A drone's arm hinge is screwed to the side of a thin box beam, and the wall can't hold the thread. I need the piece inside the beam that does.

The beam is 36 by 76 mm inside, with 1 mm corner radii. Measured from the middle of its section, two M6 screws come through one of the tall side walls at 31 mm above and below. They reach 13.9 mm past the wall's inner face, are tightened to 11 kN, and one is pulled with 5.6 kN in flight. A 25 mm cable conduit runs along the beam's centre and must pass through. The piece slides in from the beam's end, up to 200 mm, and has to stay exactly in place before the screws arrive. It should also keep the beam's section square. 4,000 a year.

The piece must fill the section, let a conduit through and hold two threads in its edge. A plate across the beam does all three. It is laser-cut from 12 mm 6061-T6, 35.5 by 75.5 mm, which leaves 0.5 mm in each direction for sliding in and for a film of epoxy. The central hole is 25.3 mm for the 25 mm conduit.

The M6 threads are tapped 16 mm deep into the edge, so the screws' 13.9 mm never reach the end of the thread. That is more than two diameters of engagement in aluminium. The 12 mm plate leaves 3 mm of metal on each side of the thread.

A blind 3 mm hole, 9 mm deep, in the top and bottom edges takes a spring pin through the beam's wall. The pins hold the block in place while the epoxy sets. They sit 6 mm off centre, away from the ends of the screw holes.

The model, in build123d:

```python
"""Beam block. It takes the arm hinge's two M6 screws and keeps the thin box square."""

from math import radians, tan
from build123d import *

SIDES = (1, -1)
PITCH = {3: 0.5, 4: 0.7, 5: 0.8, 6: 1, 8: 1.25}  # ISO 261 coarse threads
SPRING_PIN_D = 3
BEAM_W = 40
BEAM_H, BEAM_WALL = 80, 2
BLOCK_T, BLOCK_GAP, BLOCK_BORE, BLOCK_SCREW_Z, BLOCK_TAP, BLOCK_DRILL = 12, 0.25, 25.3, 31, 16, 19
PLATE_PIN_X, PLATE_PIN_SEAT = -6, 9  # clear of the block's threads
CUT = Mode.SUBTRACT


def plan(points):
    """A polygon; a third number rounds that corner."""
    clockwise = sum(a[0] * b[1] - a[1] * b[0] for a, b in zip(points, [*points[1:], points[0]])) < 0
    with BuildSketch() as sketch:
        Polygon(*[p[:2] for p in (points[::-1] if clockwise else points)], align=None)
        for x, y, r in (p for p in points if len(p) == 3):
            fillet(sketch.vertices().sort_by_distance((x, y, 0))[0], r)
    face = sketch.face()
    return Sketch([face if face.normal_at().Z > 0 else -face])


def hole(place, d, depth, sink=0, point=0):
    """What a drill takes out below a place, with its countersink and its point."""
    r = d / 2
    mouth = [(r + sink, 0), (r, -sink)] if sink else [(r, 0)]
    return turned([(0, 0), *mouth, (r, -depth), (0, -depth - point)]).moved(place)


def turned(profile, plane=Plane.XY):
    """A profile of (radius, height), revolved about the plane's normal."""
    with BuildPart() as body:
        revolve(plan(profile).moved(Plane.XZ.location), Axis.Z)
    return body.part.moved(plane.location)


def tapped(place, m, depth, drilled):
    core = (m - PITCH[m]) / 2
    return turned([(0, 0), (m / 2, 0), (m / 2, -depth), (core, -depth), (core, -drilled), (0, -drilled - core * tan(radians(31)))]).moved(place)


def facing(point, normal):
    return Plane(tuple(point), z_dir=tuple(normal)).location


def block_outline():
    with BuildSketch() as flat:
        RectangleRounded(BEAM_W - 2 * (BEAM_WALL + BLOCK_GAP), BEAM_H - 2 * (BEAM_WALL + BLOCK_GAP), 1.5)
        Circle(BLOCK_BORE / 2, mode=CUT)
    return flat.sketch


def block_threads():
    return [facing((BEAM_W / 2 - BEAM_WALL - BLOCK_GAP, s * BLOCK_SCREW_Z, BLOCK_T / 2), (1, 0, 0)) for s in SIDES]


def pin_seats(thickness):
    return [facing((PLATE_PIN_X, s * (BEAM_H / 2 - BEAM_WALL - BLOCK_GAP), thickness / 2), (0, s, 0)) for s in SIDES]


def beam_plate(thickness):
    """Two spring pins locate it dry in the beam. Epoxy is then injected through a 3 mm hole
    at mid-height in one tall side wall of the beam, until it shows at the same hole in the other."""
    with BuildPart() as part:
        extrude(block_outline(), thickness)
        add([hole(p, SPRING_PIN_D, PLATE_PIN_SEAT, point=0.3 * SPRING_PIN_D) for p in pin_seats(thickness)], mode=CUT)
    return part.part


with BuildPart() as part:
    add(beam_plate(BLOCK_T))
    add([tapped(p, 6, BLOCK_TAP, BLOCK_DRILL) for p in block_threads()], mode=CUT)

result = part.part
```
